- Carries 25 read/write heads between the seven disks of a hard disk drive.
- Datum: the point on the moving carriage's front face midway between its two rails; x along the spindle, y across, z toward the disks' centre; mm.
- Disks: 1.9 thick, middles at x = -32 to 28 in steps of 10. Heads work on the +x side of every disk and the -x side of all but the first.
- Each head's spring plate, 5 × 2.2, is bonded at y = 9 to 14, at z = 31.5 and 54; the servo surface, the -x side of the disk at x = 8, has only the head at z = 54. Each plate needs a seat 2.55 from the disk. Each head presses with 0.1 N.
- With the carriage fully in, the disk rims come to z = 6.5 and the spacer rings to z = 58.5; keep 1.5 clear of both.
- Carriage: 3 mm dowels at (-22, 7) and (18, 7); M3 screws from behind at x = -32 and 29, y = 3 and 11.
- Acceleration up to 80 m/s²; clean air; 4,000 drives a year.

All head seats must agree with one another and with the disks, so I cut the seven arms as one comb from a block of 6061-T6. One set-up then fixes every seat, and no arm has to be aligned at assembly. The price is that a damaged arm costs the whole comb.

The gap between disks is 8.1 mm. With 2.55 mm for a head on each side, an arm is 3 mm thick. The last one has heads on one side only, and their 0.2 N bends it by about 2 µm.

The arms end at z = 56 and the base is 4 mm thick, which keeps at least 2.1 mm from rings and rims. The comb is 16 mm wide, and the slots are milled across that width, so a cutter for the 7 mm gaps reaches only 16 mm deep. Their ends are round.

One dowel fits a 3 mm hole and the other a 3 × 4 mm slot pointing at it, so the pair can't bind. The four M3 threads lie between arms and in a foot beside the first. Tumbling removes the burrs.

The part in CadQuery (millimetres):

```python
"""Head arm."""

import cadquery as cq

DISKS = 7
DISK_PITCH = 10
FIRST_DISK = 18
ACTUATOR_AT = (-133, 0, 50)
DOWEL_FLOAT = 1  # the first dowel locates in a round hole and the second in a slot that points at it and is this much longer than wide
ARM_L = 56
ARM_Y = (-1, 15)
ARM_T = 3
ARM_BASE = 4
ARM_FOOT = -35
ARM_X = [FIRST_DISK + (k + 0.5) * DISK_PITCH - ACTUATOR_AT[2] for k in range(DISKS)]
ARM_HOLES, ARM_DOWELS = [(x, y) for x in (-32, 29) for y in (3, 11)], [(-22, 7), (18, 7)]


def comb():
    first, last, gap = ARM_X[0] - ARM_T / 2, ARM_X[-1] + ARM_T / 2, DISK_PITCH - ARM_T
    width = ARM_Y[1] - ARM_Y[0]
    side = cq.Workplane("XZ", origin=(0, ARM_Y[1], 0))
    body = (
        side.polyline([(ARM_FOOT, 0), (last, 0), (last, ARM_L), (first, ARM_L), (first, ARM_BASE), (ARM_FOOT, ARM_BASE)])
        .close()
        .extrude(width)
        .edges("|Y")
        .edges(cq.selectors.NearestToPointSelector((first, sum(ARM_Y) / 2, ARM_BASE)))
        .fillet(gap / 2)
    )
    slots = (
        side.pushPoints([(x + DISK_PITCH / 2, ARM_BASE + ARM_L) for x in ARM_X[:-1]])
        .slot2D(2 * ARM_L, gap, 90)
        .extrude(width)
    )
    return body.cut(slots)


holes = cq.Workplane("XY").pushPoints(ARM_HOLES + ARM_DOWELS[:1]).circle(3 / 2).extrude(2 * ARM_BASE)
dowel_slot = cq.Workplane("XY").pushPoints(ARM_DOWELS[1:]).slot2D(DOWEL_FLOAT + 3, 3).extrude(2 * ARM_BASE)

result = comb().cut(holes).cut(dowel_slot)
```
